- Forms the middle of a small caster wheel: it holds the rubber tread and turns on a fixed axle.
- Datum: the axle's axis and the wheel's middle plane.
- Axle: steel, 7.8 mm across, greased; it needs 0.2 mm of clearance.
- Fork legs: flat inner faces 13 mm to each side of the middle plane. The wheel needs 1 mm of side play in all, and the tread must never touch them.
- Tread: a finished rubber ring. Its foot is 34 mm across inside and 15 mm wide there, narrowing to 12 mm at 38.5 mm diameter. Outside that diameter the ring is 21 mm wide.
- Load: 350 N through the axle, at walking pace.
- Outdoors, wet and gritty, never regreased.
- The factory's moulds open one way, without slides.
- 300,000 a year.

The tread's foot is wider at the bottom than at its mouth, so a rigid core can't simply be pushed in. I inject polypropylene into the finished ring. The rubber then shapes the undercut rim, and a two-plate mould is enough.

The hub is 25 mm long, which leaves 1 mm between the legs. It stands 2 mm proud of the tread on each side, so only its ends can rub.

The 8 mm bore bears over 24 mm between its chamfers: 350 / (7.8 × 24) = 1.9 MPa, low enough to run without a bush. It is drilled after moulding, which removes the central gate and the draft and leaves a straight bore.

A recess on each side keeps most sections alike, to limit sinks and voids: a 4.4 mm web, a rim just over 4 mm thick between its flanges and a hub wall of about 3.5 mm at its ends. Hub and recess have about 2.5 degrees of draft.

The model, in FreeCAD:

```python
"""Wheel core. Hub, web and a broad rim with two flanges; the axle lies along z."""

import math
import FreeCAD as App
import Part
from FreeCAD import Vector

SHEET_T = 2
FORK_W = 30
CORE_D, RECESS_D, HUB_D, EDGE_R = 38.5, 26, 15, 0.5
WHEEL_W = 21
HUB_PLAY, BORE_D, LEAD_IN = 1, 8, 0.5  # the bore is straight and greased
RIM_T, FLANGE_T, WEB_T, ROOT_R, DRAFT = 4, 3, 4.4, 1, 2
DOVETAIL, LIP_R = 1.5, 0.6  # the rim's flanges close in on the tread's foot, with rounded lips
HUB_W = FORK_W - 2 * SHEET_T - HUB_PLAY

lean = math.tan(math.radians(DRAFT))
side, end, web, barrel = WHEEL_W / 2, HUB_W / 2, WEB_T / 2, RECESS_D / 2 + RIM_T
points = [
    (BORE_D / 2, 0), (barrel, 0), (barrel, side - FLANGE_T), (CORE_D / 2, side - FLANGE_T - DOVETAIL), (CORE_D / 2, side),
    (RECESS_D / 2, side), (RECESS_D / 2 - lean * side, web), (HUB_D / 2 + lean * end, web),
    (HUB_D / 2, end), (BORE_D / 2, end),
]


def edges_at(shape, *corners):
    """The circular edges that run through the given (radius, z) corners."""
    return [
        e for e in shape.Edges
        if isinstance(e.Curve, Part.Circle)
        and any(math.hypot(e.Curve.Radius - r, e.Curve.Center.z - z) < 1e-4 for r, z in corners)
    ]


profile = Part.Face(Part.makePolygon([Vector(r, 0, z) for r, z in points + points[:1]]))
half = profile.revolve(Vector(0, 0, 0), Vector(0, 0, 1), 360)
half = half.makeFillet(LIP_R, edges_at(half, points[2], points[3]))
half = half.makeFillet(ROOT_R, edges_at(half, points[6], points[7]))
half = half.makeFillet(EDGE_R, edges_at(half, points[5], points[8]))
half = half.makeChamfer(LEAD_IN, edges_at(half, points[9]))

result = half.fuse(half.mirror(Vector(0, 0, 0), Vector(0, 0, 1)))
Part.show(result)
```
